The coil of our fan motor sits on a straight laminated core that closes the magnetic circuit between two stator legs. I need its sheet. Take the core's centre as datum, with its length along y.

The legs' faces are at y = ±16.5. Each has a dovetail socket, 3.4 mm wide at the face and 5.0 mm at its floor, 3.5 mm deep, with 0.3 mm corners. The core is pressed into both sockets square to the sheets, and must stay there without fasteners or a gap. The coil former's tunnel is 11.3 mm wide and 10.8 mm high, and the finished stack of 20 sheets is 10 mm, give or take 0.25.

The core carries a peak of about 160 µWb, leakage included, alternating at 45 Hz; keep it below 1.5 T. We use 10 million sheets a year.

At 160 µWb and 1.5 T the stack needs 107 mm² of iron, so the thinnest one, 9.75 mm high, must be nearly 11 mm wide. I use 11 mm, which gives 1.45 T in a 10 mm stack and leaves 0.15 mm a side in the tunnel.

The sheet is 0.5 mm insulated electrical steel, M400-50A, to hold down eddy currents, and is blanked in a progressive die. The body is 33 mm long and meets both legs; with the tongues the sheet measures 40 mm. The tongues are 0.08 mm wider than their sockets, so the press fit grips along the whole stack, and the flare stops the legs from spreading. All corners are rounded 0.3 mm.

Two 2 mm dimples, 10 mm either side of the middle, lock the sheets. Each is 0.2 mm deep and 0.04 mm larger than the hollow it enters. Even with the lowest one standing out, the thickest stack is 10.45 mm and passes the tunnel.

CAD program (CadQuery, mm):

```python
"""Coil lamination."""

import cadquery as cq

SHEET = 0.5
WINDOW_Y = 16.5
BAR_W, TAIL_L, TAIL_NECK, TAIL_END, TAIL_FIT, TAIL_R = 11, 3.5, 3.4, 5, 0.08, 0.3  # dovetailed coil core, pressed in
DIMPLE_D, DIMPLE_H, DIMPLE_FIT = 2, 0.2, 0.04  # half-sheared pegs lock the stack
BAR_DIMPLES = [(0, 10), (0, -10)]


def dovetail(fit=0):
    """Corners of the coil core's +y tongue, about the core's own middle."""
    neck, end = (TAIL_NECK + fit) / 2, (TAIL_END + fit) / 2
    return [(neck, WINDOW_Y), (end, WINDOW_Y + TAIL_L), (-end, WINDOW_Y + TAIL_L), (-neck, WINDOW_Y)]


half = [(BAR_W / 2, WINDOW_Y), *dovetail(TAIL_FIT), (-BAR_W / 2, WINDOW_Y)]
plate = (
    cq.Workplane("XY")
    .polyline([*half, *[(-x, -y) for x, y in half]])
    .close()
    .extrude(SHEET)
    .edges("|Z")
    .fillet(TAIL_R)
)

pegs = cq.Workplane("XY").pushPoints(BAR_DIMPLES).circle((DIMPLE_D + DIMPLE_FIT) / 2).extrude(-DIMPLE_H)
dimples = (
    cq.Workplane("XY", origin=(0, 0, SHEET))
    .pushPoints(BAR_DIMPLES)
    .circle(DIMPLE_D / 2)
    .extrude(-DIMPLE_H)
)

result = plate.union(pegs).cut(dimples)
```
